A 180 g battery is strapped on the flat top deck of a small quadcopter and must neither slide nor rest on screw heads. Design the layer between them.

Positions are in mm from the middle of the four motors, with y to the rear.

- The deck is 42 mm wide from y = -22.5 to -12.5 and from 18 to 39.3, and 36 mm wide between, where a 20 mm strap goes round it.
- Button heads, 5.7 mm across and 1.65 mm high, stand at (±16.5, -17) and (±16.5, 34.2).
- A boss of 4 mm radius, 3 mm high, stands at (0, -25.8).
- Keep the deck's slots open: 17 × 2.2 mm across at y = -21.2, -13, 3.8 and 20.7, and 7.6 × 2.2 mm lengthwise at (±6.1, 33.5).
- The battery is 75 mm long, with its middle at y = 17, and loads it with 7 N at 4 g.
- 300 a year, used outdoors in dry weather.

Grip and a level seat above the screw heads are the whole task. Rubber sheet 2 mm thick stands 0.35 mm above the 1.65 mm heads, so the battery rests only on rubber. The boss stands 1 mm above the sheet, but the battery's front end, at y = -20.5, lies 1.3 mm behind it; strapped further forward than that, the battery would meet the boss. The sheet is laser cut, which needs no die for 300 pieces, and glued to the deck.

Four 6.4 mm holes leave 0.35 mm round each head. The sides follow the deck, including its waist, so the strap pulls against the deck's edge and not against loose rubber.

A front notch 20 mm wide runs back to y = -19.6. It clears the boss by 2.2 mm and leaves the first cross slot open. The other three cross slots are repeated in the pad. At the tail a notch 14.8 mm wide frees both lengthwise slots, which would otherwise leave thin strips of rubber beside them.

The model, in build123d:

```python
"""Battery pad."""

from build123d import *

PAD_T = 2
POST_X, POST_NOSE, POST_MID, POST_TAIL = 16.5, -55.2, -17, 34.2
SLOT_W = 2.2
TOP_SLOTS, TOP_SLOT_L = (-21.2, -13, 3.8, 20.7), 17
PAD_OUTLINE = [(0, -19.6, 0), (10, -19.6, 1.5), (10, -22.6, 1), (21, -22.6, 2.5), (21, -12.5, 2.5), (18, -11.5, 1.2), (18, 16.8, 1.2), (21, 18, 2.5), (21, 39.3, 4),
               (7.4, 39.3, 2.5), (7.4, 24.5, 2), (0, 24.5, 0)]
PAD_HOLE = 6.4
SIDES = (-1, 1)
POSTS = [(a * POST_X, y) for y in (POST_NOSE, POST_MID, POST_TAIL) for a in SIDES]


def rounded(corners):
    """A face through corners (x, y) or (x, y, radius)."""
    face = Face(Wire.make_polygon([c[:2] for c in corners]))
    face = face if face.normal_at().Z > 0 else -face
    for x, y, r in (c for c in corners if len(c) > 2 and c[2]):
        face = face.fillet_2d(r, [face.vertices().sort_by_distance((x, y, 0))[0]])
    return face


def symmetric(half):
    """A face from the corners of its +x half; a point on the centre line without a radius lies on a straight edge."""
    half = [c for c in half if c[0] or c[2]]
    return rounded(half + [(-x, y, r) for x, y, r in reversed(half) if x])


with BuildPart() as part:
    with BuildSketch():
        add(symmetric(PAD_OUTLINE))
        with Locations(*[(0, y) for y in TOP_SLOTS[1:]]):
            SlotOverall(TOP_SLOT_L, SLOT_W, mode=Mode.SUBTRACT)
        with Locations(*POSTS[2:]):
            Circle(PAD_HOLE / 2, mode=Mode.SUBTRACT)
    extrude(amount=PAD_T)

result = part.part
```
